Body of a small hydraulic orbital motor, 53 mm long, in a 70 mm tube. Heights count from its front face. Mineral oil, 225 bar; 5,000 a year.

- A hardened valve spool, 31.985 mm (0/-0.007), turns inside from 8.5 to 52.5. Its ring grooves lie at 19 (port A) and 43 (B); its slots pass at 31. The fit seals the valve and carries 3 kN.
- Rear plate: 6 mm holes on radius 22. Feeds arrive at 18° (A) and 162° (B); five chamber holes leave at 54° and every 72°.
- Three M7 screws, radius 22.5, at 90°, 234° and 306°, reach 11 mm in and pull 26 kN each. An O-ring 54 x 1.5 seals this joint; leakage may drain along the screws.
- Front cover: five M6 screws, radius 23, at 0°, 60°, 120°, 180° and 270°, 12.4 mm in. A 31.97 mm race enters 4.5 mm, with an O-ring 33 x 1.5 round it.
- No plugged holes outside.

The fit decides most here. Grey iron is cast with stock all over, turned and drilled, and the 32 mm bore is honed to +0.007/0, which leaves 0.015 to 0.029 mm of play.

Seven axial passages run in from the rear on radius 22, so 3 mm of wall is left to the bore. Six end 30 mm deep, feed B 19 mm. The five for the chambers each meet a 45° drilling that opens in the bore at 31 as a window. Two more slanted drillings join the feeds to the grooves at 19 and 43. All seven are drilled through the bore's open mouths, so none breaks the outside.

The passages stop about 3 mm short of the front screws' drill points. Threads are 14.5 mm deep at both ends.

The rear O-ring groove is 2 wide and 1.15 deep, a squeeze of 23%. Notches open it to the screw holes, so pressure can't build up round the rim. The front O-ring lies in a step at the bore's mouth.

The model, in FreeCAD:

```python
"""Housing."""

import math

import FreeCAD as App
import Part
from FreeCAD import Vector

BODY_D = 60
SEAM = 0.3  # chamfer at every joint
HOUSING_H = 53
CORD, STACK_RING_D, FRONT_RING_D = 1.5, 54, 33  # O-rings
GROOVE_W, GROOVE_H = 2, 1.15  # 23% squeeze
NOTCH_W, NOTCH_H, NOTCH_R = 4.76, 0.9, 26  # each groove drains through the screw holes to the case, so port pressure can't spread over a joint
LOBES = 5
STACK_R = 22.5  # circle of the five lobes of the gear ring, behind the rear plate; each lobe holds a screw or an oil feed
LOBE_ANGLES = [18 + k * 360 / LOBES for k in range(LOBES)]
VALLEY_ANGLES = [a + 180 / LOBES for a in LOBE_ANGLES]
FEED_ANGLES = [LOBE_ANGLES[0], LOBE_ANGLES[2]]  # ports A and B
BOLT_ANGLES = [a for a in LOBE_ANGLES if a not in FEED_ANGLES]
M6 = 6
M6_CORE = 5
M7 = 7
M7_CORE = 6
TAP_DEPTH, TAP_DRILL_DEPTH, DRILL_POINT = 14.5, 18, 140
FRONT_SCREW_R = 23
FRONT_SCREW_ANGLES = [0, 60, 120, 180, 270]
BORE_D = 32
WINDOW_H, GROOVE_OFFSET = 31, 12
GROOVE_HEIGHTS = [WINDOW_H - GROOVE_OFFSET, WINDOW_H + GROOVE_OFFSET]  # A, B
OIL_D, PASSAGE_R, SLANT = 6, 22, 45  # passages and feeds keep 3 of wall to the bore
PASSAGE_DEPTH, FEED_DEPTHS = 30, [30, 19]
ORIGIN, X_AXIS, Z_AXIS = Vector(0, 0, 0), Vector(1, 0, 0), Vector(0, 0, 1)


def polar(r, angle, z=0):
    return Vector(r * math.cos(math.radians(angle)), r * math.sin(math.radians(angle)), z)


def circle_of(r, angles, z=0):
    return [polar(r, a, z) for a in angles]


def turned(profile):
    """A solid of revolution from (radius, z) corners."""
    points = [Vector(r, 0, z) for r, z in profile]
    return Part.Face(Part.makePolygon(points + points[:1])).revolve(ORIGIN, Z_AXIS, 360)


def point_length(d):
    return d / 2 / math.tan(math.radians(DRILL_POINT / 2))


def drilling(d, depth):
    """A blind hole along -z that ends in the drill's point."""
    return turned([(0, 0), (d / 2, 0), (d / 2, -depth), (0, -depth - point_length(d))])


def tapped_hole(d=M6, length=TAP_DEPTH, core=M6_CORE, depth=TAP_DRILL_DEPTH):
    return turned([
        (0, 0),
        (d / 2, 0),
        (d / 2, -length),
        (core / 2, -length),
        (core / 2, -depth),
        (0, -depth - point_length(core)),
    ])


def ring_groove(r, width, low, high):
    return turned([(r - width / 2, low), (r + width / 2, low), (r + width / 2, high), (r - width / 2, high)])


def radial_slots(inner, outer, width, angles, z, depth):
    w = width / 2
    outline = [
        Part.LineSegment(Vector(inner, -w, z), Vector(outer, -w, z)),
        Part.Arc(Vector(outer, -w, z), Vector(outer + w, 0, z), Vector(outer, w, z)),
        Part.LineSegment(Vector(outer, w, z), Vector(inner, w, z)),
        Part.Arc(Vector(inner, w, z), Vector(inner - w, 0, z), Vector(inner, -w, z)),
    ]
    slot = Part.Face(Part.Wire([e.toShape() for e in outline])).extrude(Vector(0, 0, -depth))
    return [slot.rotated(ORIGIN, Z_AXIS, a) for a in angles]


def drained_groove(z, inner=STACK_R):
    """The O-ring lies against the outer wall; a notch opens the inner wall to each screw hole."""
    groove = ring_groove(STACK_RING_D / 2 + CORD - GROOVE_W / 2, GROOVE_W, z - GROOVE_H, z)
    return groove.multiFuse(radial_slots(inner, NOTCH_R, NOTCH_W, BOLT_ANGLES, z, NOTCH_H)).removeSplitter()


def slant_drillings():
    """(start, direction, length) of the holes from the bore to the passages, drilled through the bore's mouths."""
    holes = [(a, WINDOW_H, -1) for a in VALLEY_ANGLES] + list(zip(FEED_ANGLES, GROOVE_HEIGHTS, (1, -1)))
    across, along, inside = math.sin(math.radians(SLANT)), math.cos(math.radians(SLANT)), OIL_D / 2
    length = (PASSAGE_R - BORE_D / 2 + inside) / across - 1
    return [(polar(BORE_D / 2 - inside, a, h - way * inside * along / across), polar(across, a, way * along), length) for a, h, way in holes]


body_r, bore_r, step_r = BODY_D / 2, BORE_D / 2, FRONT_RING_D / 2 + CORD
housing = turned([
    (bore_r + SEAM, GROOVE_H),
    (step_r, GROOVE_H),  # the front O-ring lies in this step, round the race
    (step_r, 0),
    (body_r - SEAM, 0),
    (body_r, SEAM),
    (body_r, HOUSING_H - SEAM),
    (body_r - SEAM, HOUSING_H),
    (bore_r + SEAM, HOUSING_H),
    (bore_r, HOUSING_H - SEAM),
    (bore_r, GROOVE_H + SEAM),
])
housing = housing.cut(drained_groove(HOUSING_H))
for place in circle_of(STACK_R, BOLT_ANGLES, HOUSING_H):
    housing = housing.cut(tapped_hole(M7, core=M7_CORE).translated(place))
for place in circle_of(FRONT_SCREW_R, FRONT_SCREW_ANGLES):
    housing = housing.cut(tapped_hole().rotated(ORIGIN, X_AXIS, 180).translated(place))
for place in circle_of(PASSAGE_R, VALLEY_ANGLES, HOUSING_H):  # one passage to each chamber
    housing = housing.cut(drilling(OIL_D, PASSAGE_DEPTH).translated(place))
for place, depth in zip(circle_of(PASSAGE_R, FEED_ANGLES, HOUSING_H), FEED_DEPTHS):
    housing = housing.cut(drilling(OIL_D, depth).translated(place))
for start, way, length in slant_drillings():
    placement = App.Placement(start, App.Rotation(Vector(0, 0, -1), way))
    housing = housing.cut(drilling(OIL_D, length).transformed(placement.toMatrix()))

result = housing.removeSplitter()
Part.show(result)
```
